Under a drone's battery bay a removable door keeps out rain and dust, and carries two payload rails on its outside. The packs hang from the frame above and don't rest on it.

Requirements, with x and y from the bay's centre, in mm:
- Fits a frame opening of 291 x 249, corner radius 7.
- Is drawn up against ten M4 standoffs at x 0 and ±136, y ±117, and at x ±139, y ±39.
- Presses a foam frame, open inside over 264 x 221, from 5 to 3.5 thick.
- The rails run along x at y ±117. Their six screws pass through the door into the standoffs there, and bring a payload of 49 N.
- Condensation must be able to leave the bay.
- Outdoors, -25 to 55 °C; light; 60 a year.

The payload goes from the rails through their screws into the standoffs, so the door itself only has to press the foam. A flat 0.8 mm sheet of 5052 is enough: the rails stiffen its front and rear edges, and on the two free sides the screws stand 78 mm apart.

It is laser cut and painted, with no bends. At 290 x 248 mm it has 0.5 mm of play all round in the frame, and its 6.5 mm corners follow the frame's. The ten holes are 4.5 mm, normal clearance for M4.

Two 2.5 mm drains lie at x ±126, just inside the foam's edge at ±132, so water that gathers beside the foam can run out.

The model, in build123d:

```python
"""Battery door. With two drains."""

from build123d import *

SIDES = (-1, 1)  # the aircraft's right and left
CORNERS = [(-1, -1), (1, -1), (1, 1), (-1, 1)]  # front right, front left, rear left, rear right
HANG = (Align.CENTER, Align.CENTER, Align.MAX)
DOOR_T = 0.8
CLEAR = {3: 3.4, 4: 4.5, 6: 6.6, 8: 8.4}
DRAIN_D = 2.5
PACK_W = 126
BAY_DOOR = (290, 248)
RAIL_SCREW_X = 136
RAIL_SCREW_Y = 117
RAIL_SCREWS = [(x * RAIL_SCREW_X, y * RAIL_SCREW_Y) for y in SIDES for x in (-1, 0, 1)]
BAY_SCREWS = RAIL_SCREWS + [(x * 139, y * RAIL_SCREW_Y / 3) for x, y in CORNERS]


def sink(d, depth):
    """A round hole down from each active location."""
    Cylinder(d / 2, depth, align=HANG, mode=Mode.SUBTRACT)


def door(size, thickness, screws, d, radius=6.5, window=None):
    with BuildPart() as plate:
        with BuildSketch():
            RectangleRounded(*size, radius)
            if window:
                RectangleRounded(*window, 4, mode=Mode.SUBTRACT)
            with Locations(*screws):
                Circle(d / 2, mode=Mode.SUBTRACT)
        extrude(amount=thickness)
    return plate.part


with BuildPart() as plate:
    add(door(BAY_DOOR, DOOR_T, BAY_SCREWS, CLEAR[4]))
    with Locations(*[(side * PACK_W, 0, DOOR_T) for side in SIDES]):
        sink(DRAIN_D, DOOR_T)

result = plate.part
```
